Each side door of our generator container closes against a sponge seal, and a switch reports when it opens. You design the piece across the top of the doorway that carries both. Depths are from the frame's outer face, heights downward from the doorway's top edge.

- The doorway is 965 mm wide, in a frame plate 6 mm thick. The seal carriers on its two sides reach 28 mm into the opening.
- The shut door's back is 45 mm deep. The seal is 21 mm wide, starts 5 mm below the edge and is squeezed to 9 mm.
- The switch has an M12 x 1 bush and a lock nut 17 mm across flats. Its axis is 48 mm below the edge and 350 mm from the middle, toward the latch. In mid-travel its plunger reaches 12 mm past the nut's face, and must then touch the shut door.

Expect rain, engine vibration and slammed doors. 360 a year.

Seal and switch both work against the door's back at 45 mm, so one folded angle can place them. It is 3 mm S235, cut by laser, folded once, then drilled and tapped.

One leg runs inward from the back of the frame plate. The other is a lip whose front lies 54 mm deep, which squeezes the seal to 9 mm. The lip reaches 28 mm below the edge, 2 mm past the seal. The lip is 909 mm long, to fit between the side carriers. But these end at the doorway's top edge, so a leg no longer than the lip leaves a hole of 28 x 48 mm behind the frame plate at each top corner, where spray and noise get in past the seal. The leg is therefore 965 mm long, 28 mm past each end of the lip. Its ends are cut free of the fold by slits 1 mm wide, stay flat to 56 mm deep, where the side carriers' backs lie, and are welded to these carriers; the weld also fills the slits.

A tab 40 mm wide continues the lip down to 68 mm and holds the switch in an M12 x 1 thread. There are 14 mm of steel round the hole, enough for the nut to bear on.

The thickness serves the switch. The nut bears at 54 + 3 = 57 mm, and 12 mm further out the plunger meets the door in mid-travel. The thread also gets three turns; 2 mm sheet would give two.

The part in CadQuery (millimetres):

```python
"""Head rebate. With a tab for the door's switch.

It is drawn standing on end: x runs up from the doorway's top edge, y inward from the frame's outer face,
and z along the doorway, from its middle toward the latch.
"""

import cadquery as cq

DOOR_WIDE = 955
DOOR_DEEP = 45
DOOR_GAP = 5
FRAME_T = 6
REBATE_LIP = 28
SEAL_T = 9
SWITCH_THREAD = 12
SWITCH_SEAT_T = 3
SWITCH_X = -350
SWITCH_DROP = 48
SWITCH_TAB = 40
BEND = 1.25  # inside radius of a fold, in sheet thicknesses
CARRIER_T = 2  # sheet of the side carriers
SLIT = 1  # between the fold and the leg's flat ends; filled by the weld

t, back, tip = SWITCH_SEAT_T, DOOR_DEEP + SEAL_T + SWITCH_SEAT_T, -SWITCH_DROP - SWITCH_TAB / 2

angle = (
    cq.Workplane("XY")
    .polyline([
        (t, FRAME_T),
        (t, back),
        (-REBATE_LIP, back),
        (-REBATE_LIP, back - t),
        (0, back - t),
        (0, FRAME_T),
    ])
    .close()
    .extrude((DOOR_WIDE + 2 * (DOOR_GAP - REBATE_LIP)) / 2, both=True)
)
angle = angle.edges(cq.selectors.NearestToPointSelector((t, back, 0))).fillet(BEND * t + t)
angle = angle.edges(cq.selectors.NearestToPointSelector((0, back - t, 0))).fillet(BEND * t)

# The leg runs on past the lip, and closes the corner over the end of each side carrier
lip_end = DOOR_WIDE / 2 + DOOR_GAP - REBATE_LIP
slit_foot, carrier_back = back - (BEND + 1) * t - 0.5, DOOR_DEEP + SEAL_T + CARRIER_T
leg_end = (
    cq.Workplane("YZ")
    .polyline([
        (FRAME_T, lip_end),
        (slit_foot, lip_end),
        (slit_foot, lip_end + SLIT),
        (carrier_back, lip_end + SLIT),
        (carrier_back, lip_end + REBATE_LIP),
        (FRAME_T, lip_end + REBATE_LIP),
    ])
    .close()
    .extrude(t)
)

tab = (
    cq.Workplane("XZ", origin=(0, back, 0))
    .center((tip - REBATE_LIP) / 2, -SWITCH_X)
    .rect(-REBATE_LIP - tip, SWITCH_TAB)
    .extrude(t)
    .edges("|Y").edges("<X")
    .fillet(10)
)
hole = (
    cq.Workplane("XZ", origin=(0, back, 0))
    .center(-SWITCH_DROP, -SWITCH_X)
    .circle(SWITCH_THREAD / 2)
    .extrude(t)
)

result = angle.union(leg_end).union(leg_end.mirror("XY")).union(tab).cut(hole)
```
